- Two lengths of a shallow chain beam butt together; this piece carries one side plate's bending across the joint, from the inside.
- Side plate: 6.35 mm thick, with 11 mm holes for M10 bolts in one row, at 25, 75 and 125 mm either side of the joint line.
- The row is the height datum. Below it, the returning chain's top is at -24.7; above it, the rail seats begin at +26.7.
- The beam is 49.3 mm wide inside, and a second such joint faces this one.
- Load: 0.22 kN m of bending in the plate's plane.
- The inside can't be reached with a spanner once the beam is closed.
- Quantity: 80 a year.

Height is what is short here: 51 mm between chain and rail seats. A bar 36 mm high leaves 6.7 mm below and 8.7 above, so it needs thickness for strength. I take 12.7 mm S235. Through a bolt hole its section modulus is about 2,680 mm³, so 0.22 kN m gives 82 MPa. Two facing bars still leave 24 mm between them.

All six holes are tapped M10, since no nut can be held inside. Three bolts on each side of the joint share the bending. The outer two of each three are 100 mm apart, so each takes about 2.2 kN. The bar is 290 mm long, which leaves 20 mm from the last hole's centre to the end.

It is laser-cut with 4 mm corners, drilled, tapped, tumbled and zinc plated.

The part in build123d (millimetres):

```python
"""Splice bar."""

from build123d import *

T13 = 12.7
BAR_L = 290
BAR_H = 36
BAR_GRID = (50, 0, 6, 1)


def grid(dx, dy, nx, ny, at=(0, 0)):
    return [(at[0] + dx * (i - (nx - 1) / 2), at[1] + dy * (j - (ny - 1) / 2)) for i in range(nx) for j in range(ny)]


def holes(d, places):
    if places:
        with Locations(*places):
            Circle(d / 2, mode=Mode.SUBTRACT)


with BuildPart() as bar:
    with BuildSketch():
        RectangleRounded(BAR_L, BAR_H, 4)
        holes(10, grid(*BAR_GRID))  # M10
    extrude(amount=T13)

result = bar.part
```
